On a lifting arm's pivot, the bearings' inner rings are clamped along a pin that passes through two welded cheeks. Something must carry the clamping force past each cheek.

From the middle of the pin, the same on both sides:
- outer face of the inner ring at 54 mm; the ring's face is 37.5 mm across
- cheek from 78 to 93.88 mm, with a 38 mm bore
- pin 29.98 mm thick, its head and end cap 44.45 mm across

The cheeks' distance varies by a few tenths after welding, and clamping must not bend them. Each cheek takes 8 kN across the pin. The part goes in from outside once the link is in place. There are four to a machine, 240 a year.

If the pin's head pulled on the cheek, any error in the welded width would bend it. So the spacer runs through the cheek and ends 0.5 mm outside it. Its length is 93.88 + 0.5 − 54, or 40.38 mm. Head and cap then clamp only spacers and rings, and the cheeks float by half a millimetre a side.

It also passes the load from pin to cheek. On 30 by 15.88 mm, 8 kN is 17 MPa, so plain free-cutting steel is enough. It is turned from bar and zinc plated.

The outside is 37.96 mm and the bore 30.02 mm, which gives 0.04 mm of play in the cheek and on the pin. It slides in by hand. Chamfers of up to 0.6 mm at the ends help it find the bore.

The model, in FreeCAD:

```python
"""Head spacer; z = 0 is its end on the inner ring, 54 mm from the middle of the pin, and z runs outward."""

import FreeCAD as App
import Part
from FreeCAD import Vector

THICK_T = 15.88
HEAD_GAP = 156
BOSS_L = 108
PIN_D = 30
PIN_PLAY = 0.02
FORK_BORE, FORK_PLAY, FORK_FLOAT = 38, 0.04, 0.5  # the outer spacers go in through the cheeks and stand proud of them, so a fork's width needn't be exact

HEAD_WIDE = HEAD_GAP + 2 * THICK_T
HEAD_GRIP = HEAD_WIDE + 2 * FORK_FLOAT
HEAD_SPACER = (HEAD_GRIP - BOSS_L) / 2
length = HEAD_SPACER

spacer = Part.makeCylinder((FORK_BORE - FORK_PLAY) / 2, length)
spacer = spacer.cut(Part.makeCylinder((PIN_D + FORK_PLAY - PIN_PLAY) / 2, length + 2, Vector(0, 0, -1)))
spacer = spacer.makeChamfer(0.6, [e for e in spacer.Edges if isinstance(e.Curve, Part.Circle)])

result = spacer
Part.show(result)
```
